A toy quadcopter's control board carries a gyro that gear noise at about 4.5 kHz disturbs, so it hangs on four soft mounts, 400,000 a year. At each mount, on the axis of a 3.6 mm hole in the 1 mm thick board, a 2.8 mm spigot passes through; a 4 mm shoulder above and a 4 mm screw washer below stand 2.4 mm apart, with the board midway. The board weighs 5 g with its plugs, and a hard landing at 100 times gravity puts 1.2 N on each mount.

The mount must keep board and frame from touching anywhere, so it is a grommet: a waist in the board's hole and a flange on each side. Silicone stays soft in the cold and holds its squeeze over the years.

Each flange is 0.8 mm thick. Free height is 2.6 mm in a gap of 2.4 mm, so each flange is squeezed by 0.1 mm and the board can't rattle. The flanges are 5 mm across, which laps the board by 0.7 mm all round, and their outer edges are bevelled so that one pushes through the hole. The waist's wall is only 0.4 mm, which keeps it soft sideways.

In a landing 1.2 N passes where washer and board overlap, 2.4 mm², or 0.5 MPa, which silicone stands. Rotor shake at 58 Hz only begins to fall once the board sags more than 0.15 mm under its own weight, and to cut it by four fifths takes about 0.44 mm. These flanges are far too stiff for that, so they soften gear noise only.

The model, in FreeCAD:

```python
"""Board damper."""

import FreeCAD as App
import Part
from FreeCAD import Vector

BOARD_T = 1
BOARD_HOLE_D = 3.6
DAMPER_D = 5
DAMPER_FLANGE = 0.8
SPIGOT_D = 2.8

bore, waist, r, top = SPIGOT_D / 2, BOARD_HOLE_D / 2, DAMPER_D / 2, BOARD_T + DAMPER_FLANGE
points = [
    Vector(bore, 0, -DAMPER_FLANGE),
    Vector(r - 0.3, 0, -DAMPER_FLANGE),
    Vector(r, 0, 0),
    Vector(waist, 0, 0),
    Vector(waist, 0, BOARD_T),
    Vector(r, 0, BOARD_T),
    Vector(r - 0.3, 0, top),
    Vector(bore, 0, top),
]
profile = Part.Face(Part.makePolygon(points + [points[0]]))
damper = profile.revolve(Vector(0, 0, 0), Vector(0, 0, 1), 360)

result = damper
Part.show(result)
```
